- Holds a fixed gear above the cooled floor of a furnace.
- Datum: the floor of a round recess, 200.4 wide and 5 deep, in water-cooled steel. A 12 mm dowel stands 20 up from it at radius 92.
- Gear: 40 thick, about 9 kg, underside at 425. Its hole is a square of 170 with corners of radius 55.
- A shaft turns on the same axis; its widest part, 140, has to pass through from above.
- Floor insulation leaves a hole of 202 round the piece.
- If the gears jam, the gear is turned with 300 N m.
- About 1,300 °C at the gear, under 100 °C at the foot; argon with traces of HCl. Six a year.

The foot is cold and the head glows, so the piece must carry torque but little heat. A thin graphite tube does that. The outside is 200 and the wall 10 for the first 405 mm. At 40 W/(m K) it passes 40 x 0.00597 x 1,200 / 0.405 = 0.7 kW into the cooled steel.

Above that the bore narrows to 146, which still lets the 140 shaft through. The thicker ring, 20 high, is the shoulder that carries the gear. On it stands the driving square, 169.8 with the same round corners and 40 tall, so the gear simply drops on.

A notch in the foot, 12.6 wide and 28 high, goes over the dowel. A jam puts 300 / 0.092 = 3.3 kN on its flank. The round dowel touches it along a line, so the graphite will crush a little there until the dowel beds in, and the notch must be checked after a jam. The body is turned from graphite tube; square and notch are milled.

CAD program (CadQuery, mm):

```python
"""Sun pedestal. A thin tube that stands on the cooled drive boss, where a dowel in its notch keeps it from turning; the gears' argon rises inside it."""

import cadquery as cq

BOSS_Z = (270, 350)
PEDESTAL_D = 200
PEDESTAL_SUNK = 5
GEAR_H = 150
GEAR_T = 40
PEDESTAL_BORE = 146
PEDESTAL_WALL = 10
PEDESTAL_NOTCH = (12.6, 28)
SUN_SQUARE = (170, 55)
SQUARE_PLAY = 0.2


def square(size, z0, z1, play=0):
    """A driving square with round corners; the play comes off the male one."""
    return (
        cq.Workplane("XY", origin=(0, 0, z0))
        .rect(size[0] - play, size[0] - play)
        .extrude(z1 - z0)
        .edges("|Z")
        .fillet(size[1])
    )


PEDESTAL_H = -BOSS_Z[0] - PEDESTAL_SUNK
PEDESTAL_L = GEAR_H - PEDESTAL_H

wide, tall = PEDESTAL_NOTCH
notch = cq.Workplane("YZ").slot2D(2 * tall, wide, 90).extrude(PEDESTAL_D)

result = (
    cq.Workplane("XY")
    .circle(PEDESTAL_D / 2)
    .extrude(PEDESTAL_L)
    .union(square(SUN_SQUARE, PEDESTAL_L, PEDESTAL_L + GEAR_T, SQUARE_PLAY))
    .faces("<Z")
    .workplane()
    .hole(PEDESTAL_BORE)
    .faces("<Z")
    .workplane()
    .hole(PEDESTAL_D - 2 * PEDESTAL_WALL, PEDESTAL_L - 2 * PEDESTAL_WALL)
    .cut(notch)
)
```
